Design the third-phase conductor for a moulded breaker-to-contactor link, 20,000 a year.

- Coordinates: x from the middle of the 9 mm web (right positive), y back from the web's front, z up from the lower arm's underside.
- Ends: 8 × 2 mm at x -14.5, y 42.1, down to z -11.8; 4.4 × 2 mm at x 51.25, y 39.7, up to z 113.
- Mid-thickness in the arms: z 3.6 and 97.4.
- Lower arm: the other phases fill everything from y 10.5 to 24.5.
- Upper arm: they fill y 18.5 to 32.5, but reach out only to their own terminals, at x 33.75 and 16.25.
- Web: L1 stands at x -3.3 to -1.3 throughout, and at y 26.5 to 32.5 from z 31 up. L2 stands at y 18.5 to 24.5, and at x -3.3 to -1.3 from z 38 up.
- All phases turn into the upper arm from x -3.3 to -1.3.
- Resin between phases: at least 1 mm.
- Duty: 65 A, 2.2 W at most at 100 °C; mass 27 g at most.

The free space is at the rear below and at the front above, with L1 and L2 on the left in between. This bar therefore climbs on the right, at x -0.1 to 1.9 and y 29.5. It crosses to y 13.5 between z 63 and 79, once L2 has moved left, and passes both phases with 1.2 mm for resin. Around z 86, clear of them, it steps left to the level from which it must enter the upper arm.

It is stamped from 2 mm copper ETP, since both clamps want that thickness. The run is 6 mm wide. About 224 mm of 12 mm² copper has 0.32 mΩ and weighs 24 g; at 65 A and 100 °C it loses about 1.8 W.

The 45° crossing is part of the blank's outline. The step adds two bends to the four at the blades and the web's ends, all with a 1.6 mm inner radius.

The model, in OpenSCAD:

```openscad
// Bar L3.

$fn = 96;
EPS = 0.01;

PITCH = 17.5;
DEVICE = 55;
WEB = 9;
CENTRE = (WEB + DEVICE) / 2;
POLES = [CENTRE - PITCH, CENTRE, CENTRE + PITCH];
HEIGHT = 101;
ARM = 5.7;
STEP = 1.5;
DEPTH = 43;
WALL = 1.2;
SKIN = WALL - WEB / 2;
T = 2;
BAR_W = 6;
BEND_R = 1.6;
CORNER_R = 1;
MID_R = BEND_R + T / 2;
LANES = [13.5, 21.5, 29.5];  // the front two pass before the contactor's ribs
Z_LOW = (STEP + ARM) / 2;  // level of the bars in each arm
Z_UP = HEIGHT - (STEP + ARM) / 2;
LEFT = SKIN + T / 2;  // their two levels in the web, a wall apart
RIGHT = SKIN + WALL + 3 * T / 2;
CROSSING = 63;  // height at which L3 starts to change lanes
JOG = 86;  // height at which L3 steps to the left level
JOG_ANGLE = 35;
KNEES = [[35.5, 45], [33, 60]];  // depth and angle at which a bar reaches its blade, in the lower arm and the upper
RUN_FROM = 6;  // the flat run in an arm starts this far from the middle of the web
LOWER_W = 8;
LOWER_Y = 42.1;
LOWER_TIP = -11.8;
SHOULDER = -0.5;
UPPER_W = 4.4;
UPPER_Y = 39.7;
UPPER_TIP = 113;
UPPER_SHIFT = 1.75;
LOWER_X = -POLES[0];
UPPER_X = POLES[2] + UPPER_SHIFT;
TIP_CHAMFER = 1;
LEAD_L = 1.5;
NICK_AT = 5.5;
NICK_W = 1.5;
COIN = 0.2;  // depth of the nick, and of the lead-in on each face

function reverse(points) = [for (i = [len(points) - 1 : -1 : 0]) points[i]];
function normal(angle) = [-sin(angle), cos(angle)];
function heading(points, i) =
    let (d = points[i + 1] - points[i]) atan2(d.y, d.x);

// A line with rounded corners, shifted to its left by beside; the radius is that of the unshifted line
function rounded(points, radius, beside = 0) =
    let (last = len(points) - 1) [
        points[0] + beside * normal(heading(points, 0)),
        for (i = [1 : last - 1])
            let (
                a = heading(points, i - 1),
                turn = (heading(points, i) - a + 540) % 360 - 180,
                way = sign(turn),
                centre = points[i] + radius * (way * normal(a) - tan(abs(turn) / 2) * [cos(a), sin(a)]),
                steps = ceil($fn * abs(turn) / 360)
            )
            for (k = [0 : steps])
                centre + (beside - way * radius) * normal(a + turn * k / steps),
        points[last] + beside * normal(heading(points, last - 1))
    ];

// A strip of even width along a line with rounded corners
module band(points, width, radius) {
    polygon(concat(
        rounded(points, radius, width / 2),
        reverse(rounded(points, radius, -width / 2))
    ));
}

// Middle line (x, z) of the bar in the web; it starts on the right level and steps left once it has crossed
jog_h = (RIGHT - LEFT) / tan(JOG_ANGLE);
levels = [
    [-RUN_FROM, Z_LOW],
    [RIGHT, Z_LOW],
    [RIGHT, JOG - jog_h / 2],
    [LEFT, JOG + jog_h / 2],
    [LEFT, Z_UP],
    [RUN_FROM, Z_UP]
];

// Middle line (y, z) of the bar in the web; it changes lanes at 45 degrees
climb = [
    [LANES[2], 0],
    [LANES[2], CROSSING],
    [LANES[0], CROSSING + LANES[2] - LANES[0]],
    [LANES[0], HEIGHT]
];

// One edge (x, y) of the bar in an arm, out to the blade's bend
function arm_edge(upper, side) =
    let (
        way = upper ? 1 : -1,
        x = upper ? UPPER_X : LOWER_X,
        y = upper ? UPPER_Y : LOWER_Y,
        neck = upper ? UPPER_W : BAR_W,
        lane = upper ? LANES[0] : LANES[2],
        knee = KNEES[upper ? 1 : 0][0],
        angle = KNEES[upper ? 1 : 0][1],
        half = side * BAR_W / 2,
        throat = side * neck / 2
    ) [
        [way * (RUN_FROM - EPS), lane - half],
        [x + way * (half + (lane - half - knee) * cos(angle)) / sin(angle), lane - half],
        [x + way * throat, knee + (throat * sin(angle) - half) / cos(angle)],
        [x + way * throat, y - MID_R]
    ];

module arm(upper) {
    translate([0, 0, upper ? Z_UP : Z_LOW])
        linear_extrude(T, center = true)
            polygon(concat(
                rounded(arm_edge(upper, 1), CORNER_R),
                reverse(rounded(arm_edge(upper, -1), CORNER_R))
            ));
}

// One edge (half width, z) of a blade; its flat back is clamped against a terminal tongue of the contactor (upper) or the breaker
function blade_side(upper) = upper
    ? [
        [UPPER_W / 2, Z_UP - T],
        [UPPER_W / 2, UPPER_TIP - TIP_CHAMFER],
        [UPPER_W / 2 - TIP_CHAMFER, UPPER_TIP]
    ]
    : [
        [BAR_W / 2, Z_LOW + T],
        [BAR_W / 2, SHOULDER],
        [LOWER_W / 2, SHOULDER - (LOWER_W - BAR_W) / 2],
        [LOWER_W / 2, LOWER_TIP + TIP_CHAMFER],
        [LOWER_W / 2 - TIP_CHAMFER, LOWER_TIP]
    ];

module blade(upper) {
    way = upper ? 1 : -1;
    y = upper ? UPPER_Y : LOWER_Y;
    root = upper ? Z_UP : Z_LOW;
    tip = upper ? UPPER_TIP : LOWER_TIP;
    side = blade_side(upper);

    translate([upper ? UPPER_X : LOWER_X, 0, 0])
        intersection() {
            rotate([90, 0, 90])
                linear_extrude(LOWER_W + 2 * EPS, center = true)
                    difference() {
                        band([[y - MID_R - 1, root], [y, root], [y, tip]], T, MID_R);
                        // The pressed nick across the front, and a lead-in on both faces of the tip
                        translate([y - T / 2, tip - way * NICK_AT])
                            square([2 * COIN, NICK_W], center = true);
                        for (face = [y - T / 2, y + T / 2])
                            translate([face, tip])
                                polygon([[COIN, 0], [0, LEAD_L], [-COIN, 0], [0, -LEAD_L]]);
                    }
            translate([0, y + MID_R, 0])
                rotate([90, 0, 0])
                    linear_extrude(2 * MID_R + EPS)
                        polygon(rounded(
                            concat(side, [for (p = reverse(side)) [-p.x, p.y]]),
                            CORNER_R
                        ));
        }
}

module bar() {
    // The climb through the web, from one lane to the other
    intersection() {
        translate([0, DEPTH, 0])
            rotate([90, 0, 0])
                linear_extrude(DEPTH)
                    band(levels, T, MID_R);
        rotate([90, 0, 90])
            linear_extrude(2 * WEB, center = true)
                band(climb, BAR_W, BAR_W);
    }
    // Arms and blades
    for (upper = [false, true]) {
        arm(upper);
        blade(upper);
    }
}

bar();
```
